Circuit boards up to 280 mm wide are gripped between a fixed bar and this sprung one. Datum: middle of the bar's front face, at the level of the deck; x right, z up.

- Board: underside at z = 25.8, up to 1.6 mm thick, resting on about 2 mm of its edge.
- Four 8 mm rods at x = ±35 and ±89, z = 17. Ball bushings on them, 15 mm outside and 24 mm long, are pressed into the bar. They may stand out behind it.
- Two shoulder screws at x = ±62, z = 17 tie it to a second bar behind: 5 mm shoulder, 9 mm head 4 mm high. Under the head the seat lies 8 mm behind the front face.
- Springs of 9 mm diameter push behind, round those screws, with up to 21 N each.
- Nothing above z = 30. A tape guide stands at x = -161.
- 300 a year.

The part is a straight bar with a few features, so it is sawn from aluminium 6061-T6 flat bar, then milled and reamed. It is 320 mm long, which supports a 280 mm board fully and stays 1 mm short of the tape guide.

A ledge 2 mm deep at z = 25.8 carries the board's edge. The lip behind it rises to z = 28, so it is higher than any board and still below the limit.

The bar is 14 mm thick. The bushings are pressed into reamed 15 mm bores and stand out 10 mm behind, which gives their full guiding length without a thicker bar. The screw heads sink into 10 mm counterbores, 8 mm deep; 5.5 mm holes pass the shoulders.

The weak place is above the bushings. Between bore and ledge only 1.3 mm of metal is left, so the press fit there must stay light.

The model, in OpenSCAD:

```openscad
// Clamp bar.

$fn = 96;

CLEAR = 5.5;       // M5
COUNTERBORE = 10;  // M5
WORK_Z = 27;
BAR_L = 320;
RODS_X = [-89, -35, 35, 89];
ROD_Z = 17;
BAR_T = 14;
LEDGE = 2;
// undersides of the board and of the bar, above the deck
LEDGE_Z = 25.8;
BAR_Z = 6;
BUSH_D = 15;
TIES = [[-62, ROD_Z], [62, ROD_Z]];
TIE_SUNK = 8;
eps = 0.01;

// Revolves a profile of [diameter, distance along +y].
module turned(profile) {
    rotate([-90, 0, 0])
        rotate_extrude()
            polygon([for (c = profile) [c[0] / 2, c[1]]]);
}

// H7 hole with a lead-in.
module reamed(d, depth, lead = 0.4) {
    turned([
        [0, -eps], [d + 2 * lead, -eps], [d + 2 * lead, 0],
        [d, lead], [d, depth + eps], [0, depth + eps]
    ]);
}

module counterbored(sunk, depth) {
    turned([
        [0, -eps], [COUNTERBORE, -eps], [COUNTERBORE, sunk],
        [CLEAR, sunk], [CLEAR, depth + eps], [0, depth + eps]
    ]);
}

difference() {
    translate([-BAR_L / 2, 0, BAR_Z])
        cube([BAR_L, BAR_T, WORK_Z + 1 - BAR_Z]);

    translate([-BAR_L / 2 - eps, -eps, LEDGE_Z])
        cube([BAR_L + 2 * eps, LEDGE + eps, WORK_Z + 1 - LEDGE_Z + eps]);

    for (x = RODS_X)
        translate([x, 0, ROD_Z])
            reamed(BUSH_D, BAR_T);

    for (t = TIES)
        translate([t[0], 0, t[1]])
            counterbored(TIE_SUNK, BAR_T);
}
```
